The last moving piece of a robot carries the tool: a face to ISO 9409-1-160-11-M12, with its 100 mm recess, eleven M12 threads and one 12 mm pin hole, for tools of up to 150 kg that are changed often. Behind it is a gearhead's output face with a 40 mm pilot, 6 mm high, and, on a 76 mm circle, ten M8 threads and two 8 mm pin holes at 0° and 150°; the gearhead's fixed case, 138 mm across, ends 7 mm behind that face and bears a zero line at 90°. It passes 410 Nm rated and 1,000 Nm peak, must go on one way only and show its zero position, and each millimetre of thickness costs reach moment; 500 are needed a year.

Frequent tool changes wear threads, so the disc is 42CrMo4, turned from bar and blackened.

It is 200 mm across and 30 mm thick. That depth takes three things in line: 13.5 mm under the M8 heads, the heads themselves, and the 8 mm recess. The heads end 0.5 mm below the recess floor, so a tool's spigot clears them.

Ten M8 screws of class 12.9 hold 10 × 29 kN × 0.15 × 0.038 m = 1.65 kNm by friction, against the 1,000 Nm peak. The two pins, 150° apart, let it fit in only one position.

The back tapers from 200 to 124 mm over 10 mm. This saves mass where the section isn't needed, and still leaves nearly 2 mm of metal behind the M12 holes, so they stay blind. Their threads are 18 mm deep.

A line engraved on the rim, at 90° like the case's, marks zero.

The part in CadQuery (millimetres):

```python
"""Turning disc. z points to the tool; z = 0 is the robot's wrist centre, 170 mm behind the gearhead's output face."""

import math
import cadquery as cq


def steps(count, first=0.0):
    return tuple(first + 360 * k / count for k in range(count))


def polar(radius, angle):
    return radius * math.cos(math.radians(angle)), radius * math.sin(math.radians(angle))


def pinned(radius, count, pins):
    """A screw circle in which pins take the places at those angles: the screws, the pins."""
    return (radius, tuple(a for a in steps(count) if a not in pins)), (radius, pins)


def ring(pattern, z):
    """A workplane at height z with the spots of a screw circle (radius, angles)."""
    return cq.Workplane("XY", origin=(0, 0, z)).pushPoints([polar(pattern[0], a) for a in pattern[1]])


FLANGE_X = 200
MARK_DEPTH = 0.5
PITCH = {12: 1.75}
TAP_DRILL = {12: 10.2}
CLEAR = {8: 9.0}
HUB_PIN = (8, 24)
DISC_RING, DISC_PINS = pinned(38, 12, (0, 150))  # the disc fits one way round only
TOOL_RING = (80, steps(12)[1:])  # ISO 9409-1-160-11-M12
TOOL_DOWEL = (80, (0,))
DISC_BACK_X, DISC_SCREW_X, TOOL_RECESS = 170, 183.5, (100, 8)
EDGE = 0.5


def blind_hole(d, depth, drill, drill_depth):
    """The room that a tapped or reamed hole takes, down from z = 0, with the drill's tip."""
    tip = drill_depth + drill / 2 * math.tan(math.radians(20))
    return (
        cq.Workplane("XZ")
        .polyline([
            (0, 0.5), (d / 2, 0.5), (d / 2, -depth),
            (drill / 2, -depth), (drill / 2, -drill_depth), (0, -tip),
        ])
        .close()
        .revolve(360, (0, 0, 0), (0, 1, 0))
        .val()
    )


floor = FLANGE_X - TOOL_RECESS[1]
recess = TOOL_RECESS[0] / 2

# turned section (radius, z), with the bore's mouths chamfered
piece = (
    cq.Workplane("XZ")
    .polyline([
        (62, DISC_BACK_X), (100, 180), (100, FLANGE_X - 1), (99, FLANGE_X),
        (recess + EDGE, FLANGE_X), (recess, FLANGE_X - EDGE), (recess, floor),
        (20 + EDGE, floor), (20, floor - EDGE),
        (20, DISC_BACK_X + EDGE), (20 + EDGE, DISC_BACK_X),
    ])
    .close()
    .revolve(360, (0, 0, 0), (0, 1, 0))
)

# screw heads
piece = piece.cut(ring(DISC_RING, DISC_SCREW_X).circle(14 / 2).extrude(9 + 0.5))

# carrier screws
piece = piece.cut(
    ring(DISC_RING, DISC_BACK_X - 0.5).circle(CLEAR[8] / 2).extrude(DISC_SCREW_X - DISC_BACK_X + 1)
)

# carrier pins
piece = piece.cut(
    ring(DISC_PINS, DISC_BACK_X - 0.5).circle(HUB_PIN[0] / 2).extrude(floor - DISC_BACK_X + 1)
)

# zero of axis 6
piece = piece.cut(
    cq.Workplane("XY", origin=(0, 100, 179))
    .polyline([
        (-0.03, 0.03 - MARK_DEPTH), (0.03, 0.03 - MARK_DEPTH),
        (2 * MARK_DEPTH, MARK_DEPTH), (-2 * MARK_DEPTH, MARK_DEPTH),
    ])
    .close()
    .extrude(FLANGE_X - 179)
)

# tool screws
tapped = blind_hole(12, 18, TAP_DRILL[12], 18 + 2 * PITCH[12])
piece = piece.cut(ring(TOOL_RING, FLANGE_X).eachpoint(lambda loc: tapped.moved(loc), True))

# tool dowel
reamed = blind_hole(12, 14, 12 - 0.2, 14 + 2)  # 12 H7 of ISO 9409-1
piece = piece.cut(ring(TOOL_DOWEL, FLANGE_X).eachpoint(lambda loc: reamed.moved(loc), True))

result = piece
```
